This open body carries a 105 kg tracked robot between its track frames, in rain and mud, with 60 mm of ground clearance; 150 are needed a year. From the ground under its middle (x across, y along, z up), its walls' outer faces stand at x ±150.5 mm, and each wall passes eight M10 studs, located by plates welded inside: four at z 84 from y −152 and four at z 116 from y −236, all 128 apart. Each wall also passes a 52 mm drive spigot at y −296, z 139, with four M6 screws at 45° on a 66 mm circle, and holds M6 screws for guards (z 160, y ±64 and ±192) and lids (z 200, five from y −188, 117 apart; y/z −343/204, −343/119, −262/204), while the lids' undersides lie at z 220.5, 6 lower at the ends, and their end faces at y ±355 stop at z 102, and a regulator sits on floor studs at x/y 68/−85 and −68/−45.

The body needs two stiff walls, a floor and no tooling, so I fold it from one laser-cut sheet of 2 mm DC01 and powder coat it. The floor's underside is at z 70, which leaves 10 mm over the clearance asked. At each end the floor turns up by 24°, from y 282 to the lids' lower edge, so that the hull rides up on an obstacle instead of striking it square. The corners between these slopes and the walls stay open, by 0.3 mm and wider at the floor, and let water drain.

The walls stop at z 218.4, about 2 mm under the lids, and slope down with them at the ends. Two millimetres is too thin for an M6 thread, so the twelve places for guard and lid screws in each wall are 8.7 mm holes for clinch nuts. The stud holes are 10.6 mm and the spigot's opening 53 mm: they only clear, since the welded plates locate the studs. Outer edges are broken 0.3 mm for the hands.

The part in CadQuery (millimetres):

```python
"""Tub."""

from math import atan2, cos, degrees, radians, sin, tan

import cadquery as cq

SIDES = (1, -1)  # right, left
SKIN = 1.5
TUB_T = 2
SEAM = 0.3  # gap at a folded corner
EDGE_BREAK = 0.3  # on the cut edges of the outer sheets: too large to tumble, they are brushed in the flat
CLEAR = {3: 3.4, 4: 4.5, 5: 5.5, 6: 6.6, 10: 10.6}
CLINCH = {4: (5.4, 7.9, 2), 6: (8.7, 11, 4)}  # shank, body, height
WALL_X, HULL_Y, FLOOR_Z, DECK_Z = 150.5, 355, 70, 222
LAP_PLAY = 0.3  # each side, for the powder coat and the scatter of the bends
HULL_X = WALL_X + LAP_PLAY + SKIN
NOSE_Y, NOSE_Z, CHIN_Y, CHIN_Z = 312, 216, 282, 102
DECK_SCREWS = [(-188 + 117 * k, 200) for k in range(5)]
COVER_SCREWS = [(-343, 204), (-343, 119), (-262, 204)]
FENDER_SCREWS = [(y, 160) for y in (-192, -64, 64, 192)]
BAND = 5
TREAD_H = 5
SPROCKET = (-296, 139)
WHEEL_D = 70
WHEEL_Z = TREAD_H + BAND + WHEEL_D / 2
STATION_PITCH = 128
ARM_AXLE = (-52, -39)
POST_AT = (-84, 32)
PIVOTS = [(-152 + STATION_PITCH * k, WHEEL_Z - ARM_AXLE[1]) for k in range(4)]
STUD_D = 10
HOUSING_D = 52
HOUSING_PCD = 66
REGULATOR_Y = -65
REGULATOR_STUDS = [(s * 68, -s * 20) for s in SIDES]


def at_stations(offset):
    return [(y + offset[0], z + offset[1]) for y, z in PIVOTS]


def polar(r, angle):
    return r * cos(radians(angle)), r * sin(radians(angle))


POSTS = at_stations(POST_AT)
HOUSING_HOLES = [polar(HOUSING_PCD / 2, 45 + 90 * k) for k in range(4)]
DRIVE_SCREWS = [(SPROCKET[0] + y, SPROCKET[1] + z) for y, z in HOUSING_HOLES]


def bend(start, end, out, inside, t, angle=90, leg=0, wider=0):
    """Folds the sheet's edge from start to end: it runs on along out, turns toward inside, and ends in a plain leg.
    The leg may be wider at each side than its bend, to close a corner."""
    start, end, out, inside = cq.Vector(*start), cq.Vector(*end), cq.Vector(*out), cq.Vector(*inside)
    along, width = out.cross(inside), (end - start).Length
    plane = cq.Plane(origin=(start + end) * 0.5, xDir=along, normal=out)
    fold = cq.Workplane(plane).rect(width, t).revolve(angle, (0, -1.5 * t), (1, -1.5 * t))
    if leg:
        axis = start + inside * (1.5 * t)
        flat = cq.Workplane(plane).rect(width + 2 * wider, t).extrude(leg)
        fold = fold.union(flat.rotate(axis, axis + along, angle))
    return fold


def cut_holes(body, plane, spots, d, depth):
    """Round holes from a plane, to a depth on both of its sides."""
    return body.cut(cq.Workplane(plane).pushPoints(spots).circle(d / 2).extrude(depth, both=True))


def break_edges(body, size):
    """Bevels the outline and windows of a folded sheet, round its bends too.
    A wedge is run along each edge, since a chamfer can't end in the point where two bends meet."""
    solid, wedges, air = body.solids().val(), [], size / 10
    for edge in solid.Edges():
        if edge.IsClosed() or edge.Length() < 2 * SKIN:
            continue
        faces = edge.ancestors(solid, "Face").Faces()
        if len(faces) < 2:
            continue
        middle = edge.positionAt(0.5)
        a, b = (face.normalAt(middle) for face in faces)
        if abs(a.dot(b)) > 0.3 or solid.isInside(middle + (a - b) * air):  # not square, or hollow
            continue
        start = edge.positionAt(0)
        a, b = (face.normalAt(start) for face in faces)
        corners = [start - a * (size + air) + b * air, start + (a + b) * air, start - b * (size + air) + a * air]
        wedge = cq.Face.makeFromWires(cq.Wire.makePolygon(corners, close=True))
        if edge.geomType() == "LINE":
            wedges.append(cq.Solid.extrudeLinear(wedge, edge.positionAt(1) - start))
        else:
            center = edge.arcCenter()
            axis = (start - center).cross(edge.tangentAt(0))
            wedges.append(cq.Solid.revolve(wedge, degrees(edge.Length() / edge.radius()), center, center + axis))
    return cq.Workplane(obj=solid.cut(*wedges).clean())


NOSE_SLOPE = (DECK_Z - NOSE_Z) / (HULL_Y - NOSE_Y)


def under_nose(y):
    """The height that a side wall may reach below the deck's bend."""
    return DECK_Z - 2 * SKIN - 2 * SEAM - NOSE_SLOPE * max(abs(y) - NOSE_Y, 0)


def make_tub():
    t, half = TUB_T, WALL_X - 2 * TUB_T
    wall_end, chin = HULL_Y - 2 * SKIN - SEAM, atan2(CHIN_Z - FLOOR_Z, HULL_Y - CHIN_Y)
    foot_z, mid_z = FLOOR_Z + 2 * t, FLOOR_Z + t / 2
    wall = [(CHIN_Y + 2 * t / tan(chin), foot_z), (wall_end, FLOOR_Z + (wall_end - CHIN_Y) * tan(chin)),
            (wall_end, under_nose(wall_end)), (NOSE_Y, under_nose(NOSE_Y))]
    wall += [(-y, z) for y, z in wall[::-1]]
    tub = cq.Workplane("XY", origin=(0, 0, mid_z)).box(2 * half, 2 * CHIN_Y, t)
    for s in SIDES:
        tub = (
            tub
            .union(bend((s * half, -CHIN_Y, mid_z), (s * half, CHIN_Y, mid_z), (s, 0, 0), (0, 0, 1), t))
            .union(cq.Workplane("YZ", origin=(s * (WALL_X - t / 2), 0, 0)).polyline(wall).close().extrude(t / 2, both=True))
            .union(bend((-half, s * CHIN_Y, mid_z), (half, s * CHIN_Y, mid_z), (0, s, 0), (0, 0, 1), t, degrees(chin),
                        (HULL_Y - SKIN - SEAM - CHIN_Y - 2 * t * sin(chin)) / cos(chin), t - SEAM))
        )
    tub = cut_holes(tub, "YZ", DECK_SCREWS + COVER_SCREWS + FENDER_SCREWS, CLINCH[6][0], HULL_X)
    tub = drive_holes(tub, HULL_X, CLEAR[STUD_D])
    tub = cut_holes(tub, "XY", [(x, REGULATOR_Y + y) for x, y in REGULATOR_STUDS], 4, foot_z)
    return break_edges(tub, EDGE_BREAK)


def drive_holes(body, depth, post_d):
    body = cut_holes(body, "YZ", PIVOTS + POSTS, post_d, depth)
    body = cut_holes(body, "YZ", DRIVE_SCREWS, CLEAR[6], depth)
    return cut_holes(body, "YZ", [SPROCKET], HOUSING_D + 1, depth)


result = make_tub()
```
